- Closes the right side of a tower in which a stack of microplates rises; staff must see the stack's level through it.
- Datum: lower front corner; y runs back, z up, in mm.
- It covers the housing from y 0 to 216.5. The top is at z 1,050 as far back as y 65. Behind that a robot grips plates whose base is at z 1,037, so nothing may stand higher than that.
- It screws to the edges of three uprights, centred at y 6.4, 60.2 and 211.8, and of a top plate centred at z 1,046. All take M3. The middle upright starts at z 170.
- The platform's floor travels from z 288 to 1,042. Inside, corner guides cover y 65 to 84 and 188 to 207.
- Openings must keep fingertips out (ISO 13857).
- Wiped with ethanol; light enough for a carried tower.
- 150 a year.

A flat sheet does this job. I laser-cut it from 3.04 mm 5052-H32, countersink it in a jig and powder coat it; aluminium keeps a panel of this size near 1.8 kg.

The top edge steps down from 1,050 to 1,035 mm behind the front bay, which leaves 2 mm under the base of a presented plate.

The level shows through one upright slit at y 133, between the guides, from z 279 to 1,029. It is 4 mm wide: too narrow for a fingertip, yet wider than the sheet is thick, so it cuts cleanly.

Fifteen M3 countersunk screws hold the wall, six at the front including the top plate's, four in the middle and five at the back. Their heads sink flush, so nothing catches a cloth, and a land of about 1.4 mm remains under each countersink.

The model, in build123d:

```python
"""Right wall. The right (1) or left (-1) wall, with the slit through which the stack is seen."""

from dataclasses import dataclass
from build123d import *

HEIGHT, DEPTH, RIM = 1050, 218, 1035
SHEET = 3.04
SPINE_T, PANEL_T, TOP_T = 12.7, 9.525, 8
SHAFT_Y, BAY = 136, 142                     # middle of the shaft; partition to rear panel
FRONT_Y, REAR_Y, TOP_Z = SHAFT_Y - BAY / 2, SHAFT_Y + BAY / 2, HEIGHT - TOP_T
PARTITION_Y = FRONT_Y - PANEL_T
WALL_SCREW_Z = (64, 366, 670, 780, 974)
SLIT_W, SLIT_Y, SLIT_Z = 4, 133, (279, 1029)    # too narrow for a fingertip (ISO 13857)
PITCH = {2: 0.4, 3: 0.5, 4: 0.7, 5: 0.8}
SUNK_HEAD = 2.24                            # ISO 10642 head over thread diameter


@dataclass
class Holes:
    """Like holes: their mouths, their way, diameter (of the thread, if tapped) and depth."""
    at: list
    along: tuple
    d: float
    depth: float
    kind: str = "plain"                     # plain, reamed, tapped (through) or blind (tapped)
    sink: float = 0
    counterbore: tuple = ()

    def places(self, out=0):
        """A place at each mouth, or so far outside it, with z pointing out of the hole."""
        way = -Vector(self.along)
        return [facing(Vector(p) + way * out, way) for p in self.at]


def facing(at, way):
    return Location(Plane(origin=at, z_dir=way))


def drill(*rows):
    for row in rows:
        with Locations(*row.places()):
            if row.sink:
                CounterSinkHole(row.d / 2, row.sink / 2, row.depth, 90)
            elif row.counterbore:
                CounterBoreHole(row.d / 2, row.counterbore[0] / 2, row.counterbore[1], row.depth)
            else:
                Hole(row.d / 2, row.depth)
            if row.kind == "blind":
                Hole((row.d - PITCH[row.d]) / 2, row.depth + 3 * PITCH[row.d])


def sunk(at, along, size, depth, below=0):
    """Clearance holes for countersunk screws, whose heads lie so far below the face."""
    return Holes(at, along, {3: 3.4, 4: 4.5}[size], depth, sink=SUNK_HEAD * size + 2 * below)


def rounded(corners):
    """A face from corners (x, y, radius)."""
    with BuildSketch() as face:
        Polygon(*[c[:2] for c in corners], align=None)
        for x, y, radius in corners:
            if radius:
                fillet(face.vertices().sort_by_distance((x, y, 0))[0], radius)
    return face.sketch


def wall_holes(side):
    columns = [(SPINE_T / 2, (*WALL_SCREW_Z, TOP_Z + TOP_T / 2)), (PARTITION_Y + PANEL_T / 2, WALL_SCREW_Z[1:]), (REAR_Y + PANEL_T / 2, WALL_SCREW_Z)]
    return sunk([(side * SHEET, y, z) for y, heights in columns for z in heights], (-side, 0, 0), 3, SHEET)


def wall_outline():
    with BuildSketch() as outline:
        add(rounded([(0, 0, 1), (DEPTH, 0, 1), (DEPTH, RIM, 2), (FRONT_Y, RIM, 1.5), (FRONT_Y, HEIGHT, 2), (0, HEIGHT, 1)]))
        with Locations((SLIT_Y, sum(SLIT_Z) / 2)):
            SlotOverall(SLIT_Z[1] - SLIT_Z[0], SLIT_W, rotation=90, mode=Mode.SUBTRACT)
    return outline.sketch


side = 1

with BuildPart() as wall:  # the left one mirrors the right
    with BuildSketch(Plane.YZ):
        add(wall_outline())
    extrude(amount=side * SHEET)
    drill(wall_holes(side))

result = wall.part
```
